- Anchors the adjustable end of a wire rope inside a lift carriage.
- Datum: the inner face of the carriage's 10 mm side wall, at its top rim.
- An M16 stud stands upright, 19 mm from the wall. The rope pulls it down, and its nuts, 24 mm across flats, bear on the lug.
- The nuts must stand above the rim, where spanners reach them.
- A fork moves up and down past the lug. Its nearest point is 39 mm from the wall, and the carriage may shift 2 mm sideways.
- Load: up to 36 kN downwards.
- Greasy, indoors.
- 1,000 a year.

The stud hangs 19 mm off the wall, so the lug must resist tipping as well as the straight pull. Height does that best, and a short block of square bar has it without any bending or gussets.

I use 32 mm square S355 bar, sawn 40 mm long and drilled 17 mm for the stud. It is welded with its top level with the rim. The hole is 3 mm off the bar's centre, which leaves 13 mm from its axis to the free face, just enough for the nut's 12 mm half-width. The fork then passes with 7 mm, or 5 mm with the carriage shifted.

Fillets of 7 mm run down both sides and along the bottom. With 36 kN at 19 mm they see about 180 MPa from tipping and 65 MPa from the pull, some 190 MPa together.

CAD program (FreeCAD, mm):

```python
"""Adjuster lug.

Origin: the middle of the bar's top face, level with the rim, +z up. The wall's inner face is at y = -16.
ADJUSTER_AT and ADJUSTER_LUG_Y are measured in the carriage, with y from its middle.
"""

import FreeCAD as App
import Part
from FreeCAD import Vector

CYL_X = -62
ADJUSTER_AT, ADJUSTER_LUG = (CYL_X, -71), (32, 40)  # square bar, its length; the nuts stand over the carriage's rim, where spanners reach them through the column's open face
STUD_D = 16
CAR_W = 200
CAR_T = 10
ADJUSTER_LUG_Y = CAR_T - (CAR_W - ADJUSTER_LUG[0]) / 2

square, high = ADJUSTER_LUG
bar = Part.makeBox(square, square, high, Vector(-square / 2, -square / 2, -high))
hole = Part.makeCylinder((STUD_D + 1) / 2, high, Vector(0, ADJUSTER_AT[1] - ADJUSTER_LUG_Y, -high))
lug = bar.cut(hole)

result = lug
Part.show(result)
```
